This arm joins a drive wheel and a castor so that both stay on an uneven floor. It swings 3 degrees each way about a pin. All sizes are from the wheel's axis.

- Pin: 180 ahead, 63 up, in a hub of 42 outside
- Wheel reducer: pilot 80, six M8 on a 100 circle, first at 30 degrees
- Castor's plate, 100 long: centred 460 ahead, top face 23 up; the arm stands on it
- Rubber stops, 20 across: tops 21 below the axis, 300 ahead and 70 behind, to be met at 3 degrees
- Motor cables with plugs: clear opening of 50 x 32, 270 ahead and 33 up

Room: 92 up; 51 down, but open below for 50 either side of the axis; 82 behind, where a steel rib of the frame stands; 20 thick. The pin brings 7 kN over a ridge. The wheel's middle runs 45 outside the arm's. Dusty halls. 800 a year.

A flat plate can reach all four points in one plane, so I cut the arm by laser from 12 mm S355 and bore only the reducer's 80 seat.

Of the 7 kN, the castor takes 180/460, or 2.7 kN. At 280 from the pin that bends the arm with 0.77 kN m. Counting only the 56 of steel below the hub's hole, the section modulus is 6,270 mm³ and the stress about 120 MPa. The arm is 103 deep there and tapers toward the castor. The wheel takes the other 4.3 kN, 45 outside the plate's middle, and twists the plate with 0.19 kN m. On the same 56 of steel that adds about 80 MPa of shear. Together they come to just under 190 MPa, against the 355 at which S355 yields.

The lower edge sets the swing. It stands 7 over the front stop and 13.5 over the rear one, close to what 3 degrees gives at 120 and 250 from the pin. The rear end lies 75 behind the axis, and with the wheel up 3 degrees it keeps 3.7 from the rib. At 78 it would come within 0.7, and strike the rib once the front stop gives 1.4. At 75 it still meets the rear stop, at 3.1 degrees. Round the reducer the plate is a disc of 120, which dips into the opening below. The cable window is 56 x 38, which leaves room for an edge trim.

The part in CadQuery (millimetres):

```python
"""Rocker arm. z = 0 is the floor, 75 below the wheel's axis; x = 0 is that axis, and ahead is -x."""

import math
import cadquery as cq

SHELF_T = 8
ROCKER_WAY = (56, 38, 14)
WHEEL_D = 150
AXLE_Z = WHEEL_D / 2
PIVOT_X = -180
PIVOT_Z = 138
HUB_D = 42
ROCKER_T = 12
REDUCER_PILOT = 80
REDUCER_PCD = 100
CASTOR_X = (-460, 465)
CASTOR_H = 90


def ring(d, angles=(45, 135, 225, 315)):
    return [(d / 2 * math.cos(math.radians(a)), d / 2 * math.sin(math.radians(a))) for a in angles]


ROCKER_AT = (-270, 108)
REDUCER_SCREWS = ring(REDUCER_PCD, range(30, 360, 60))


def make_rocker_arm():
    nose, shelf = CASTOR_X[0] - 24, CASTOR_H + SHELF_T
    width, height, radius = ROCKER_WAY
    window = (
        cq.Workplane("XZ")
        .center(*ROCKER_AT)
        .rect(width, height)
        .extrude(ROCKER_T / 2, both=True)
        .edges("|Y")
        .fillet(radius)
    )
    return (
        cq.Workplane("XZ")
        .polyline([(nose, shelf), (-395, shelf), (-325, 61), (0, 61), (0, 67.5), (75, 67.5), (75, 90), (20, 128), (PIVOT_X + 25, 164), (PIVOT_X - 25, 164),
                   (nose, 112)])  # its rear end swings clear of the frame's rib
        .close()
        .extrude(ROCKER_T / 2, both=True)
        .pushPoints([(0, AXLE_Z)])
        .circle(60)
        .extrude(ROCKER_T / 2, both=True)
        .pushPoints([(0, AXLE_Z)])
        .circle(REDUCER_PILOT / 2)
        .extrude(ROCKER_T / 2, both=True, combine="cut")
        .pushPoints([(u, AXLE_Z + v) for u, v in REDUCER_SCREWS])
        .circle(9 / 2)
        .extrude(ROCKER_T / 2, both=True, combine="cut")
        .pushPoints([(PIVOT_X, PIVOT_Z)])
        .circle((HUB_D + 0.3) / 2)
        .extrude(ROCKER_T / 2, both=True, combine="cut")
        .cut(window)  # the motor's cables
    )


result = make_rocker_arm()
```
